A toy robot's hand is a shell in two halves, cemented together, that holds a row of fingers and a movable thumb. This is the half with the male fits, the same for both hands: 200,000 a year. From the centre of the forearm's end, x toward the back of the hand, in mm:
- The forearm's end wall is 1.6 thick with a 5.2 x 5.1 hole. It closes round the hand, which may neither turn nor come out.
- Thumb: hub 7 wide and 6.2 across, 2.95 bore, at x -5, 10.3 down. An O-ring of 1 mm cord lies in its 4.3 groove. A tail 1.7 thick reaches about 5.4 up from the axis; the thumb must stop at 0 and 40 degrees.
- Fingers: 14 wide, 3.8 thick at the root (x 2.8 to 6.6), with a lip 1.3 deep on the palm side, 11.4 to 13 down.
- A child pulls sideways at the fingertips, 32 down, with 5 N.

Fingers and thumb should go in without screws, so the two halves trap them. This half is ABS, moulded with 1.6 mm walls and open on the joint plane.

Together with its mate it forms a T on top: a 5 mm square neck in the forearm's hole and an 8 mm head behind the wall. Being square, it can't turn. 5 N at 32 mm bends the neck with 160 N mm, about 8 MPa if the cemented halves act as one and 15 if they don't.

A 2.8 pin carries the thumb. In the 4.3 groove it leaves 0.75 for the 1 mm O-ring, which brakes the thumb by its squeeze. Two ribs with round ends stand on either side of the tail and stop it at 0 and 40 degrees. A notch in the floor takes the fingers' root, the floor's edge holds their lip, and a rib just above keeps it down.

The thumb's pin ends in a 2 mm peg, and a second peg stands at x 4.6, 5.5 down. These two locate the other half while the cement sets. A flap covers the backs of the fingers.

CAD program (build123d, mm):

```python
"""Hand guard pins. z runs up the arm from the shoulder, so the centre of the forearm's end is at z = -68. The joint plane is y = 0, and this half lies toward -y."""

import math
from bisect import bisect
from functools import cache
from itertools import accumulate
from build123d import *

THIN_WALL = 1.6
SKIN_DRAFT, DRAFT, CORE_DRAFT = 2.0, 1.0, 0.6
SHUT_OFF = 3  # the lean of a window's edge, where the core shuts on the cavity
GRIP = 2.8  # a seat or a pin that must fit is plain for this length, and drafted beyond
SLIP = 0.06
THUMB_RANGE = 40
WRIST = -68
GUARD = [(-83, -3.5, 10, 9.3, 2.5, 2.5), (-80.5, -8.5, 10.6, 9.8, 3, 2.5), (-75, -10.3, 10, 10, 3, 3), (-71, -8, 8.8, 9.6, 3, 3), (-68.1, -6, 7.5, 8.5, 2.5, 2.5)]
WRIST_NECK = 2.5
WRIST_HEAD = 4
GUARD_FLAP = [(8, -79), (8.2, -87), (6.4, -93), (8.4, -93.6), (10.9, -87), (10.2, -79)]
FINGERS_BACK = [(-6, -100.5), (0.5, -98.5), (4.5, -93), (6.6, -86), (6.6, -79.4)]
FINGERS_PALM = [(1.5, -79.4), (1.5, -81), (2.8, -81), (2.8, -85.5), (1.2, -91), (-1.5, -95), (-7, -96.6), (-8.5, -98.3)]
FINGERS_W, GUARD_PIN, GUARD_PEG = 14, (4.6, -73.5), 2
THUMB = (-5, -78.3)
THUMB_W = 7
THUMB_PIN = 2.8
THUMB_TAIL = 4.2
THUMB_HUB = 3.1
FRONT = Plane.XZ
STEEL = {"core": [], "cavity": []}  # what each half of the mould must form, for the toolmaker


def tan(angle):
    return math.tan(math.radians(angle))


def polar(r, angle, about=(0, 0)):
    return about[0] + r * math.cos(math.radians(angle)), about[1] + r * math.sin(math.radians(angle))


def rect(a0, a1, s0, s1):
    return [(a0, s0), (a1, s0), (a1, s1), (a0, s1)]


def moved(points, by, angle=0):
    return [polar(math.hypot(a, s), math.degrees(math.atan2(s, a)) + angle, by) for a, s in points]


def inset(points, by):
    """A counter-clockwise polygon with every side moved inward."""
    out = []
    for p, q, r in zip(points[-1:] + points, points, points[1:] + points[:1]):
        m, n = (Vector(u[1] - v[1], v[0] - u[0]).normalized() for u, v in ((p, q), (q, r)))
        shift = (m + n) * (by / (1 + m.dot(n)))
        out.append((q[0] + shift.X, q[1] + shift.Y))
    return out


def corners(points, r):
    """The circles that round a counter-clockwise polygon's corners; hollow corners get a negative radius."""
    turns = [math.copysign(r, (q[0] - p[0]) * (t[1] - q[1]) - (q[1] - p[1]) * (t[0] - q[0])) for p, q, t in zip(points[-1:] + points, points, points[1:] + points[:1])]
    return [(*inset(points, turn)[k], turn) for k, turn in enumerate(turns)]


def belt(circles):
    """The outline that a belt takes round these circles, counter-clockwise."""
    ways = [math.degrees(math.atan2(b[1] - a[1], b[0] - a[0]) - math.acos((a[2] - b[2]) / math.dist(a[:2], b[:2]))) for a, b in zip(circles, circles[1:] + circles[:1])]
    edges = []
    for k, (c, d) in enumerate(zip(circles, circles[1:] + circles[:1])):
        sweep = (ways[k] - ways[k - 1]) % 360 - 360 * (c[2] < 0)
        edges.append(Edge.make_three_point_arc(*(polar(c[2], ways[k - 1] + sweep * f, c) for f in (0, 0.5, 1))))
        edges.append(Edge.make_line(polar(c[2], ways[k], c), polar(d[2], ways[k], d)))
    return Wire(edges)


def slab(plane, shape, h0, h1, draft=DRAFT, r=0):
    """A prism with this outline (points, or circles for a belt) at height h0, which narrows by the draft toward h1."""
    shape = corners(shape, r) if r else shape
    wire = lambda by: belt([(a, s, radius - by) for a, s, radius in shape]) if len(shape[0]) == 3 else Wire.make_polygon(inset(shape, by))
    if not draft:
        return Solid.extrude(Face(plane.offset(h0) * wire(0)), plane.z_dir * (h1 - h0))
    return Solid.make_loft([plane.offset(h0) * wire(0), plane.offset(h1) * wire(abs(h1 - h0) * tan(draft))], ruled=True)


def peg(plane, at, d, h0, h1, draft=DRAFT):
    """A round post, d across at height h0, which narrows by the draft toward h1."""
    base, length = Plane(plane.from_local_coords((*at, h0)), plane.x_dir.rotate(Axis((0, 0, 0), plane.z_dir), 100), plane.z_dir * (h1 - h0)), abs(h1 - h0)
    return Solid.make_cone(d / 2, d / 2 - length * tan(draft), length, base) if draft else Solid.make_cylinder(d / 2, length, base)


def gripping(plane, at, d, h0, h1, draft=CORE_DRAFT):
    """A seat or a pin that is plain from h0, and then narrows by the draft toward h1."""
    end = h0 + math.copysign(GRIP, h1 - h0)
    return peg(plane, at, d, h0, end, 0) + peg(plane, at, d, end, h1, draft)


def notch(plane, outline, side, depth):
    """An opening in a half shell's wall that has this outline at its floor, and widens toward the parting face so that the steel shuts off."""
    return slab(plane, outline, side * depth, -side, -SHUT_OFF)


def through(rows, s):
    """The row at s, on curves that pass through the given rows and never overshoot them."""
    s = min(max(s, rows[0][0]), rows[-1][0])
    k = min(bisect([r[0] for r in rows], s), len(rows) - 1) - 1
    rate = lambda i: [(v - u) / (rows[i + 1][0] - rows[i][0]) for u, v in zip(rows[i], rows[i + 1])]
    slope = lambda i: [2 * p * q / (p + q) if p * q > 0 else 0 for p, q in zip(rate(max(i - 1, 0)), rate(min(i, len(rows) - 2)))]
    step = rows[k + 1][0] - rows[k][0]
    t = (s - rows[k][0]) / step
    return [(1 + 2 * t) * (1 - t) ** 2 * a + t * (1 - t) ** 2 * step * p + t * t * (3 - 2 * t) * b + t * t * (t - 1) * step * q for a, b, p, q in zip(rows[k], rows[k + 1], slope(k), slope(k + 1))]


def hull(plane, rows, side, wall=0.0, soft=3.0, crown=0.08, lying=False, count=20):
    """One half of a sculpted link, lofted through its rows, with bevels rounded over soft (0: all round) and a crowned face.
    With a wall it is the room inside, which runs past the parting face; a negative wall grows it. lying: the rows run along the plane's first axis."""
    rows = [(*r[:4], *(v for c in r[4:] for v in (c if isinstance(c, tuple) else (c, c)))) for r in rows]
    lean, floor = tan(SKIN_DRAFT), -1.5 * bool(wall)

    @cache
    def sides(s):
        _, a0, a1, h, p0, q0, p1, q1 = through(rows, s)
        h -= crown * (a1 - a0 - p0 - p1) / 2
        points = [Vector(a, v) for a, v in ((a0, 0), (a0 + lean * (h - q0), h - q0), (a0 + p0, h), (a1 - p1, h), (a1 - lean * (h - q1), h - q1), (a1, 0))]
        return [(Vector(u.Y - v.Y, v.X - u.X).normalized(), (u + v) / 2) for u, v in zip(points, points[1:])]

    def polygon(s):
        near = [(sides(round(s + wall * f, 2)), wall * math.sqrt(1 - f * f)) for f in (-0.95, -0.8, -0.6, -0.3, 0, 0.3, 0.6, 0.8, 0.95)]
        lines = [(n, (min if wall > 0 else max)(n.dot(there[k][1]) - by for there, by in near)) for k, (n, _) in enumerate(sides(round(s, 2)))]
        lines = [(Vector(0, -1), -floor), *lines, (Vector(0, -1), -floor)]
        cross = lambda m, d, n, e: Vector(d * n.Y - e * m.Y, m.X * e - n.X * d) / (m.X * n.Y - m.Y * n.X)
        for k in (2, 4):  # a bevel keeps some width
            lines[k] = lines[k][0], min(lines[k][1], lines[k][0].dot(cross(*lines[k - 1], *lines[k + 1])) - 0.35)
        points = [cross(*u, *v) for u, v in zip(lines, lines[1:])]
        return [*points[:3], (points[2] + points[3]) / 2 + Vector(0, crown * (points[3].X - points[2].X) / 2), *points[3:]]

    def section(s):
        points = polygon(s)
        flank = lambda p, q: p + (q - p) * min(soft / (q - p).length, 1 / 3)
        poles = [points[0], *(v for p, q, r in zip(points, points[1:], points[2:]) for v in ((flank(q, p), q, flank(q, r)) if soft else (q,))), points[-1]]
        shear = lean * (max(0, 1 - (s - first) / 4) - max(0, 1 - (last - s) / 4))  # the end faces have draft too
        poles = [plane.from_local_coords((*(p.X, s + shear * p.Y)[::-1 if lying else 1], side * p.Y)) for p in poles]
        return Wire([Edge.make_bspline(poles, [0] * 3 + list(range(len(poles) - 2)) + [len(poles) - 3] * 3, 3), Edge.make_line(poles[-1], poles[0])])

    first, last = rows[0][0] + wall, rows[-1][0] - wall
    fine = [first + (last - first) * k / 60 for k in range(61)]
    shapes = [polygon(s) for s in fine]
    run = [0, *accumulate(math.hypot(fine[1] - fine[0], 1.5 * max((p - q).length for p, q in zip(u, v))) for u, v in zip(shapes, shapes[1:]))]
    steps = [(min(bisect(run, at), 60) - 1, at) for at in (run[-1] * k / (count - 1) for k in range(count))]
    return Solid.make_loft([section(fine[k] + (fine[1] - fine[0]) * (at - run[k]) / (run[k + 1] - run[k])) for k, at in steps])


def hollow(rooms, *features):
    """Hollows the part, and leaves these bosses and ribs standing in it."""
    room = rooms[0].fuse(*rooms[1:]) if rooms[1:] else rooms[0]
    add(room.cut(*features) if features else room, mode=Mode.SUBTRACT)


def cut(*tools, steel=None):
    """Takes these away; steel names the half of the mould that forms them."""
    if steel:
        STEEL[steel] += tools
    add(list(tools), mode=Mode.SUBTRACT)


@cache
def guard(side, wall=0):
    return hull(FRONT, GUARD, side, wall, soft=1.5, crown=0.04, count=12)


THUMB_STOPS = [moved([(k * 1.7, THUMB_TAIL)], THUMB, angle)[0] for k, angle in ((-1, 0), (1, -THUMB_RANGE))]


def guard_half(side):
    """The same on both hands. It traps the fingers and the thumb, and its T-head is trapped in the forearm."""
    root, cheek = FINGERS_PALM[0], THUMB_W / 2 + 0.1
    with BuildPart() as half:
        add([guard(side), slab(FRONT, GUARD_FLAP, 0, side * 7.8, r=0.5)])
        add([slab(FRONT, rect(-WRIST_NECK, WRIST_NECK, WRIST - 1, WRIST + 2.5), 0, side * WRIST_NECK, 0), slab(FRONT, rect(-WRIST_HEAD, WRIST_HEAD, WRIST + 1.9, WRIST + 3.4), 0, side * WRIST_HEAD)])
        hollow([guard(side, THIN_WALL)], slab(FRONT, rect(root[0], 10, root[1] + 0.1, root[1] + 1.1), -2 * side, side * 12, -CORE_DRAFT),
               slab(FRONT, [(*THUMB_STOPS[0], 0.8), (THUMB_STOPS[0][0] - 4, THUMB_STOPS[0][1], 0.8)], -2 * side, side * 12, -CORE_DRAFT),
               slab(FRONT, [(*THUMB_STOPS[1], 0.8), (root[0] + 1.1, root[1] + 1, 0.8)], -2 * side, side * 12, -CORE_DRAFT), peg(FRONT, THUMB, 5, side * cheek, side * 12, -CORE_DRAFT), peg(FRONT, GUARD_PIN, 4.2, -2 * side, side * 12, -CORE_DRAFT))
        cut(notch(FRONT, rect(FINGERS_PALM[2][0] - 0.05, FINGERS_BACK[-1][0] + 0.05, -85, root[1] - 0.6), side, FINGERS_W / 2 + 0.1),
            notch(FRONT, rect(-14, THUMB[0] + THUMB_HUB + 0.25, -86, THUMB[1] + 2.05), side, cheek), steel="core")
        if side > 0:
            add([gripping(FRONT, THUMB, THUMB_PIN, cheek, -cheek), *[peg(FRONT, at, GUARD_PEG, h, h - GRIP + 0.3, 0) for at, h in ((THUMB, -cheek), (GUARD_PIN, 0))]])
        else:
            cut(*[gripping(FRONT, at, GUARD_PEG + SLIP, h + 0.1, -7.2) for at, h in ((THUMB, -cheek), (GUARD_PIN, 0))])
    return half.part


@cache
def make_hand_guard_pins():
    return guard_half(1)


result = make_hand_guard_pins()
```
